Sections of a portable hunting ladder join end to end, and this piece makes the joint. It is fixed for good to the lower end of the upper rail, and the lower rail must slide into it by hand after painting. Both rails are 25 mm square tubes whose ends meet and carry the thrust. A 1/4 in pin or bolt crosses the joint fore and aft, on the lower rail's centre line and 30 mm below the meeting ends. The lower rail should be covered for at least 70 mm. At worst the joint passes 183 N·m of fore-and-aft bending. The nearest rungs are more than 130 mm away. Each stand has eight joints, so 80,000 pieces are needed a year, for use outdoors.

A sawn length of stock tube does this job without any forming. Square S355 tube of 29 mm with a 1.5 mm wall has a 26 mm bore, so the 25 mm rail has 1 mm of play for its seam, its tolerance and the powder coat.

The length is 100 mm: 20 mm over the upper rail for the weld and 80 mm over the lower one. Where the rail ends meet, the socket alone carries the bending, and 183 N·m over 1,358 mm³ is 135 MPa.

The 7 mm pin hole falls halfway along, 50 mm from each end, so the tube can be loaded either end first. It is drilled 0.5 mm off the centre line, because the weld jig presses the socket against one side of the rail and the hole must still meet the rail's own.

The model, in CadQuery:

```python
"""Socket, standing on its lower end: the rail ends meet at z = 80, and y runs fore and aft."""

import cadquery as cq

SLEEVE, LARGE = 29, 25  # LARGE slides in SLEEVE
WALL = 1.5
CORNER = 3
SNUG = (SLEEVE - LARGE) / 2 - WALL  # the weld jig presses the socket against one side of the rail
HOLE = 7  # clearance for 1/4 in bolts and pins
SOCKET_L = 100
SOCKET_HOLE = (-SNUG, 0, SOCKET_L / 2)  # all sockets lie aside the same way, so that a narrow or wide section still enters


def bar(width, corner, length):
    """A length of square bar along z, with rounded corners."""
    return (
        cq.Workplane("XY")
        .rect(width, width)
        .extrude(length)
        .edges("|Z")
        .fillet(corner)
    )


socket = bar(SLEEVE, CORNER, SOCKET_L).cut(
    bar(SLEEVE - 2 * WALL, CORNER - WALL, SOCKET_L)
)

# Bolt holes through both walls.
bolt = (
    cq.Workplane("XZ", origin=SOCKET_HOLE)
    .circle(HOLE / 2)
    .extrude(SLEEVE, both=True)
)

result = socket.cut(bolt)
```
